- Links a solenoid's plunger to the toggle of a knee lock, and tells two magnetic switches where the lock is.
- Datum: on the plunger's axis, level with the toggle pin when locked. x is the pulling direction, z points to the switches.
- The plunger comes from +x with an M3 stud, 6 long. A spring round it, 8.4 outside, presses on this part at x = 11 with up to 3 N.
- The 5 mm steel toggle pin, along z, is carried 10 mm in x. Its arc moves it 1.5 mm to each side in y.
- A hand lever with a round nose pushes the rear, near x = -6, with up to 115 N, touching only above z = 2.2.
- A 5 × 2 magnet rides along at y = -3.5, facing z. Switches at x = 10 and 20.2 close within 3.8 mm of it. The first must be on from 0 to 6.1 mm of stroke, the second at the end.
- Room: y from -9 to 9, z up to 5.
- 30 a year.

The fork slides dry on a steel pin beside a solenoid and carries a magnet, so it should be slippery and non-magnetic. Acetal is both, and it mills cleanly from plate.

The block is 17 × 15 × 9 mm. A cross slot, 5.1 mm wide and 9.7 mm long, drives the pin in x and lets it wander 2.3 mm each way, against the 1.5 mm it needs. From the front face an M3 thread runs back to the slot for the plunger's stud, and the same face seats the spring.

The magnet is pressed into a 4.9 mm pocket at x = 7. The first switch is then on up to 6.8 mm of stroke and the second from 9.4 mm, so neither is on while the pawl is between its two states. At 9 mm thick, the fork reaches z = 4.5, which gives the lever's nose 2.3 mm to push on.

The model, in build123d:

```python
"""Release fork. On the solenoid's plunger; the toggle pin runs in its slot.

Drawn from its underside: z = 0 here lies 4.5 below the plunger's axis. x and y are the brief's.
"""

from build123d import *

TOGGLE_PIN_D = 5
FORK_BACK, FORK_FRONT, FORK_H, FORK_T = 6, 11, 15, 9
FORK_MAGNET = (5, 2)
FORK_MAGNET_XY = (7, -3.5)
MAGNET_PRESS = 0.1


def lifted(points, z):
    return [(x, y, z) for x, y in points]


UP = (Align.CENTER, Align.CENTER, Align.MIN)


def bores(points, diameter, foot=-60, top=60):
    with Locations(*lifted(points, foot)):
        Cylinder(diameter / 2, top - foot, align=UP, mode=Mode.SUBTRACT)


with BuildPart() as fork:
    with BuildSketch():
        with Locations(((FORK_FRONT - FORK_BACK) / 2, 0)):
            RectangleRounded(FORK_FRONT + FORK_BACK, FORK_H, 2)
        SlotCenterToCenter(4.6, TOGGLE_PIN_D + 0.1, rotation=90, mode=Mode.SUBTRACT)
    extrude(amount=FORK_T)
    with Locations(Pos(0, 0, FORK_T / 2) * Rot(0, 90, 0)):
        bores([(0, 0)], 3, 2, FORK_FRONT)
    bores([FORK_MAGNET_XY], FORK_MAGNET[0] - MAGNET_PRESS, FORK_T - FORK_MAGNET[1])

result = fork.part
```
